At the rear of a robot's balancing cylinder we need an eye that joins the cylinder to its pivot bearing.

Take the pivot axis and the bearing's middle plane as datum. The bearing is 68 outside and 38 wide, and its outer ring sits in your part. On the column side a 56 mm collar comes up to the bearing, and the column's face is 44 mm from the middle plane. On the free side a 54 mm disc and its screw heads reach 33.4 mm out, and should not stand proud.

The cylinder ends in an M24 × 2 stud, 27 long, under a round shoulder of 74 mm. That shoulder seats 64 mm from the pivot axis. The pull along the stud is 35 kN in use and 48 kN at worst. The eye swings in wet stone dust. Make it for 300 robots a year.

A plain turned ring does most of this, with one flat milled for the cylinder. It is C45, painted outside.

The bearing seat is bored to 67.98, a light press, and ends at a 62 mm shoulder. That opening leaves 3 mm round the collar and gives the outer ring a 3 mm ledge. The ring is 72 wide: it stays 8 mm off the column, and on the free side covers the screw heads by 2.6 mm.

The flat lies 64 mm from the axis, where the shoulder seats. Between flat and bearing there are 30 mm of metal, tapped right through. The stud's 27 mm therefore ends 3 mm short of the bearing.

An outside of 140 leaves a flat 57 mm across under the shoulder. Strength doesn't ask for that size: 48 kN over the two limbs beside the bore is only about 9 N/mm². The rims have 4 mm chamfers.

The model, in CadQuery:

```python
"""Cylinder eye."""

import cadquery as cq

LEAD = 0.5
PRESS = 0.02
BEARING_5008 = (40, 68, 38)
BORE_5008 = 68 - PRESS
EYE, EYE_WIDTH, EYE_FLAT, EYE_SHOULDER = 140, 72, 64, 62
EYE_CHAMFER = 4

RACE = BEARING_5008[2] / 2
EYE_SECTION = [
    (EYE / 2 - EYE_CHAMFER, -EYE_WIDTH / 2),
    (EYE / 2, -EYE_WIDTH / 2 + EYE_CHAMFER),
    (EYE / 2, EYE_WIDTH / 2 - EYE_CHAMFER),
    (EYE / 2 - EYE_CHAMFER, EYE_WIDTH / 2),
    (BORE_5008 / 2 + LEAD, EYE_WIDTH / 2),
    (BORE_5008 / 2, EYE_WIDTH / 2 - LEAD),
    (BORE_5008 / 2, -RACE),
    (EYE_SHOULDER / 2, -RACE),
    (EYE_SHOULDER / 2, -EYE_WIDTH / 2 + LEAD),
    (EYE_SHOULDER / 2 + LEAD, -EYE_WIDTH / 2),
]
EYE_THREAD, EYE_THREAD_DEPTH = 24, 34  # cylinder foot, pitch 2

eye = cq.Workplane("XZ").polyline(EYE_SECTION).close().revolve(360, (0, 0), (0, 1))

flat = (
    cq.Workplane("YZ", origin=(EYE_FLAT, 0, 0))
    .rect(2 * EYE, 2 * EYE_WIDTH)
    .extrude(EYE - EYE_FLAT)
)
thread = (
    cq.Workplane("YZ", origin=(EYE_FLAT, 0, 0))
    .circle(EYE_THREAD / 2)
    .extrude(-EYE_THREAD_DEPTH)
)

result = eye.cut(flat).cut(thread)
```
